Trailer straps, a winch hook or slings hold a 1,200 kg tracked mower by four of these, 480 a year, and any one may have to take the machine's whole weight, 12 kN, up to 30 degrees out of its own plane. At the front each stands on top of a cross tube with an 80 mm flat, in a 99 mm gap between a chassis plate and a flange; at the rear each is fixed to the outer face of an 8 mm chassis side, at its sloping edge. Hooks are up to 30 mm thick, and the eyes stay outdoors in mud.

One shape serves all four places: a flat tab of 12 mm S355, laser cut and welded on. Its 80 mm foot uses the full flat of the front tube. At the rear the same foot laps the chassis side by 25 mm, which gives weld on three edges.

The 36 mm hole lets a 30 mm hook in with room to turn. Its centre is 55 mm above the foot, and 22 mm of metal is left at the sides and on top. A straight pull of 12 kN gives only 23 MPa beside the hole.

The skewed pull sets the thickness. Its 6 kN sideways part acts at the top of the hole, 73 mm up, and bends the foot at 228 MPa (6,000 × 73 / 1,920). An 8 mm tab would see 513 MPa and bend over. The top corners are rounded to 38 mm so that nothing catches on them. The cut edges of the rim and the hole stay square and would chafe webbing, so straps and slings go on by their hooks and are never threaded through the hole.

The part in FreeCAD (millimetres):

```python
"""Lashing eye. For the trailer's straps, a winch hook, or slings on a spreader; drawn from the middle of its foot."""

from math import radians, sin

import FreeCAD as App
import Part
from FreeCAD import Vector

EYE_W = 80
EYE_T = 12
EYE_HOLE = 36
EYE_RISE = 55

half = EYE_W / 2
top = EYE_RISE + half
corner = half - 2
flat = half - corner
shoulder = top - corner
diagonal = corner * sin(radians(45))
z = -EYE_T / 2

foot_left = Vector(-half, 0, z)
foot_right = Vector(half, 0, z)
side_right = Vector(half, shoulder, z)
top_right = Vector(flat, top, z)
top_left = Vector(-flat, top, z)
side_left = Vector(-half, shoulder, z)

outline = Part.Wire([
    Part.LineSegment(foot_left, foot_right).toShape(),
    Part.LineSegment(foot_right, side_right).toShape(),
    Part.Arc(side_right, Vector(flat + diagonal, shoulder + diagonal, z), top_right).toShape(),
    Part.LineSegment(top_right, top_left).toShape(),
    Part.Arc(top_left, Vector(-flat - diagonal, shoulder + diagonal, z), side_left).toShape(),
    Part.LineSegment(side_left, foot_left).toShape(),
])
eye = Part.Face(outline).extrude(Vector(0, 0, EYE_T))
eye = eye.cut(Part.makeCylinder(EYE_HOLE / 2, EYE_T + 2, Vector(0, EYE_RISE, z - 1)))

result = eye
Part.show(result)
```
